In a robot's wrist the hand swings through 100° on a short axle held in a central cross block.

1. The cross block has a 7 mm bore, 16 mm long.
2. Outside it, 0.1 mm away on each side, stand the hand's two aluminium cheeks, each 4 mm thick with a 7.02 mm bore. They turn on the axle.
3. The wrist's other axis is a 4 mm shoulder screw, square to this one through the middle of the block. It must pass.
4. Nothing may stand out beyond the cheeks, as actuator rods move there.
5. Load: two rods at 450 N each, plus hand and payload, about 940 N in all.
6. The axle comes out for service. 100 a year.

One through pin is simpler than two stubs, and the crossing screw can lock it: with a 4.1 mm hole drilled across its middle, the pin can neither slide nor turn in the block. It needs no clips, so it ends flush with the cheeks at 24.2 mm.

I turn it from 42CrMo4 bar and grind it to 6.975 mm. That slides into the 7 mm block by hand and runs with 0.045 mm of play in the cheeks. Each cheek carries 470 N on 7 × 3.4 mm, as the pin's chamfer takes 0.6 mm of its width. That is 20 MPa, far below what aluminium yields at, but dry aluminium galls on steel: the journals must be greased at assembly and at each service. Shear in the pin is only about 12 MPa, so the cross hole costs nothing that matters.

The hole is drilled in a jig, to keep it square and central. A 0.6 mm chamfer at each end helps the pin through three bores in line. It is blackened.

CAD program (build123d, mm):

```python
"""Wrist pin."""

from build123d import *

JOURNAL = 0.025  # off the diameter of a pin that is ground to f7
WRIST_CROSS = (5.9, 8)
WRIST_CHEEK = 4
WRIST_BOLT = (4, 20)
WRIST_AXLE = 7
WRIST_HALF = WRIST_CROSS[1] + 0.1 + WRIST_CHEEK
Y = Vector(0, 1, 0)
STANDING = (Align.CENTER, Align.CENTER, Align.MIN)
CUT = Mode.SUBTRACT


def facing(at, way):
    return Plane(origin=at, z_dir=way).location


def turned(profile, mode=Mode.ADD):
    """Revolves a profile of (diameter, z) or (diameter, z, chamfer) about z."""
    spots, points = [Vector(p[0] / 2, p[1]) for p in profile], []
    for k, (point, spot) in enumerate(zip(profile, spots)):
        neighbours = (spots[k - 1], spots[(k + 1) % len(spots)])
        points += [spot + (other - spot).normalized() * point[2] for other in neighbours] if len(point) == 3 else [spot]
    with BuildSketch(Plane.XZ) as sketch:
        with BuildLine():
            Polyline(*points, close=True)
        make_face()
    revolve(sketch.sketch, axis=Axis.Z, mode=mode)


def bosses(spots, way, d, length, mode=Mode.ADD):
    with Locations(*[facing(spot, way) for spot in spots]):
        Cylinder(d / 2, length, align=STANDING, mode=mode)


def holes(spots, way, d, depth):
    bosses(spots, way, d, depth, CUT)


d = WRIST_AXLE
half = WRIST_HALF
bolt_d = WRIST_BOLT[0]

with BuildPart() as part:
    turned([(0, -half), (d - JOURNAL, -half, 0.6), (d - JOURNAL, half, 0.6), (0, half)])
    holes([(0, -d, 0)], Y, bolt_d + 0.1, 2 * d)

result = part.part
```
